Behind a rover's traction motor sit its encoder and its power plug, which need a housing against sand and knocks. Origin on the motor's axis, at the motor housing's rear face.

- That face is 140 × 110 mm, with M5 threads 12 mm deep at (±44, ±36).
- The plug is 48 × 48 mm and its top stands 34 mm above the face. Its feet reach y = ±40.
- Wires rise through two slots in the face, centred at (±54, −8), 21 mm wide and 38 mm high.
- The motor's own screws lie in four wells, 11 mm across, that open in the face at (±30, ±42).
- A fitter must reach the plug without disturbing the housing's joint with the motor.
- Everything must end within 80 mm of the face, inside the line of the tyres.
- Eight a year.

Reaching the plug without breaking the lower joint means a frame that stays put and a separate end plate. This piece is the frame, 53 mm long, which leaves 19 mm above the plug.

Its room is a cross. One arm, 124 × 54 mm, opens onto the wire slots at the sides, all but their outer 2.5 mm. The other, 70 × 86 mm, clears the plug's feet. The four corners between them stay solid and carry the M5 screws, whose heads sink 13 mm so that the end plate can lie flat over them. Ten M3 threads round the rim hold that plate.

Outside it measures 136 × 98 mm with 10 mm chamfers, so the walls are 6 mm thick at their thinnest sides. The long walls cross the motor's screw wells, which reach y = ±47.5, and leave only 1.5 mm of rim outside them, so the frame is set on the motor in liquid sealant. It is hollowed from a 6061 block, drilled and tapped, then turned over and faced. For eight a year that needs no mould.

The part in build123d (millimetres):

```python
"""Motor cover."""

from build123d import *

PITCH = {3: 0.5, 4: 0.7, 5: 0.8, 6: 1, 8: 1.25, 10: 1.5, 12: 1.75}
TAP_DRILL = {3: 2.5, 4: 3.3, 5: 4.2, 6: 5, 8: 6.8, 10: 8.5, 12: 10.2}
CLEAR = {3: 3.4, 4: 4.5, 5: 5.5, 6: 6.6, 8: 9, 10: 11, 12: 13.5}
MOTOR_COVER = (136, 98, 53)
COVER_ROOM = ((124, 54), (70, 86))
MOTOR_COVER_SCREWS = (88, 72)
COVER_GRIP = 40
END_PLATE_SCREWS = [(x, s * y) for x, y in ((-65, 20), (-42, 46), (0, 46), (42, 46), (65, 20)) for s in (-1, 1)]
DOWN = (Align.CENTER, Align.CENTER, Align.MAX)
CUT = Mode.SUBTRACT


def grid(dx, dy):
    return [(x * dx / 2, y * dy / 2) for x in ((-1, 1) if dx else (0,)) for y in ((-1, 1) if dy else (0,))]


def level(points, z):
    return [Pos(x, y, z) for x, y in points]


def drill(diameter, depth):
    """A hole down from each current location."""
    Cylinder(diameter / 2, depth, align=DOWN, mode=CUT)


def tap(size, depth):
    """A blind metric thread down from each current location, drilled three pitches deeper."""
    drill(size, depth)
    drill(TAP_DRILL[size], depth + 3 * PITCH[size])


def cover_outline():
    with BuildSketch() as sketch:
        Rectangle(*MOTOR_COVER[:2])
        chamfer(sketch.vertices(), 10)
    return sketch.sketch


def cover_room():
    with BuildSketch() as sketch:
        for size in COVER_ROOM:
            RectangleRounded(*size, 11)
    return sketch.sketch


long = MOTOR_COVER[2]
with BuildPart() as cover:
    extrude(cover_outline(), long)
    extrude(cover_room(), long, mode=CUT)
    with Locations(*level(grid(*MOTOR_COVER_SCREWS), long)):
        drill(CLEAR[5], long)
        drill(10, long - COVER_GRIP)
    with Locations(*level(END_PLATE_SCREWS, long)):
        tap(3, 7)

result = cover.part
```
